This is the first gear of a small steering drive, fixed on a motor shaft that turns at up to 14,000 rpm and gives 3.7 mN m at stall, in both directions. Heights count from the motor's front face.

The shaft is 1.5 mm across and ends at 3.7. From 1.8 to 3.2 it has six straight ridges that measure 1.53 over their tops. The motor's boss ends at 1.4. The mating wheel is plastic: 47 teeth, module 0.3, 20 degree pressure angle, profile shift -0.4, its teeth thinned by 0.08 mm to give the pair its backlash. Its axis is 8.4 mm away and its teeth lie between 2.25 and 3.45. A housing closes over the shaft, with a roof at 4.0 and a bore of 4.0 mm there. The shaft's rear end can be backed during fitting. Yearly need: 100,000.

The centre distance fixes the count: 2 x 8.4 / 0.3 = 56 teeth in all, so 9 here. So few teeth leave little metal round a 1.5 mm bore. A profile shift of +0.4, which matches the wheel's -0.4, brings the root to 2.19 mm and leaves a 0.34 mm wall; unshifted it would be 0.22. It also relieves most of the undercut.

Brass turns and hobs quickly, and the tooth force is only 3.7 / 1.35 = 2.7 N. The bore is reamed to 1.5 mm, so only the shaft's six ridges grip, and the thin rim isn't stretched all round. A 0.1 mm lead-in at both ends lets it start on the shaft either way up. It is 1.9 mm long, from 1.8 to 3.7, and covers the wheel's face with 0.45 mm to spare below and 0.25 above. Its tips measure 3.54 mm, inside the 4.0 bore.

The part in build123d (millimetres):

```python
"""Motor pinion. Here z = 0 is its lower end, 1.8 above the motor's front face."""

from functools import cache
from math import acos, cos, pi, radians, sin, tan
from build123d import *

MOTOR_PINION = (0.3, 9, 0.4)
PRESSURE_ANGLE = 20
PINION_H = 1.9
BORE_LEAD_IN = 0.1
MOTOR_SHAFT = 1.5
BASE = (Align.CENTER, Align.CENTER, Align.MIN)


def tip_d(gear):
    module, count, shift = gear
    return module * (count + 2 + 2 * shift)


@cache
def teeth(gear, backlash=0.0):
    """The outline of an involute gear, with a tooth on +x."""
    module, count, shift = gear
    alpha = radians(PRESSURE_ANGLE)
    pitch_r, tip_r = module * count / 2, tip_d(gear) / 2
    base_r, root_r = pitch_r * cos(alpha), tip_r - 2.25 * module
    thickness = module * (pi / 2 + 2 * shift * tan(alpha)) - backlash

    def flank(r, side):
        roll = acos(min(base_r / r, 1))
        angle = thickness / (2 * pitch_r) + tan(alpha) - alpha - tan(roll) + roll
        return r * cos(angle), side * r * sin(angle)

    start_r = max(base_r, root_r - 0.1 * module)
    radii = [start_r + (tip_r - start_r) * k / 4 for k in range(5)]
    with BuildSketch() as tooth:
        with BuildLine():
            for side in (-1, 1):
                Spline([flank(r, side) for r in radii])
                Line(flank(start_r, side), (0, 0))
            ThreePointArc(flank(tip_r, -1), (tip_r, 0), flank(tip_r, 1))
        make_face()
        Circle(root_r - 0.3 * module, mode=Mode.SUBTRACT)
    with BuildSketch() as outline:
        Circle(root_r)
        with PolarLocations(0, count):
            add(tooth.sketch)
    return outline.sketch


def pinion_bore(d, height):
    """A pinion's bore, with a lead-in at both ends."""
    with BuildPart() as bore:
        Cylinder(d / 2, height, align=BASE)
        with Locations(Plane.XY, Plane((0, 0, height), z_dir=(0, 0, -1))):
            Cone(d / 2 + BORE_LEAD_IN, d / 2, BORE_LEAD_IN, align=BASE)
    return bore.part


with BuildPart() as pinion:
    extrude(teeth(MOTOR_PINION), PINION_H)
    add(pinion_bore(MOTOR_SHAFT, PINION_H), mode=Mode.SUBTRACT)

result = pinion.part
```
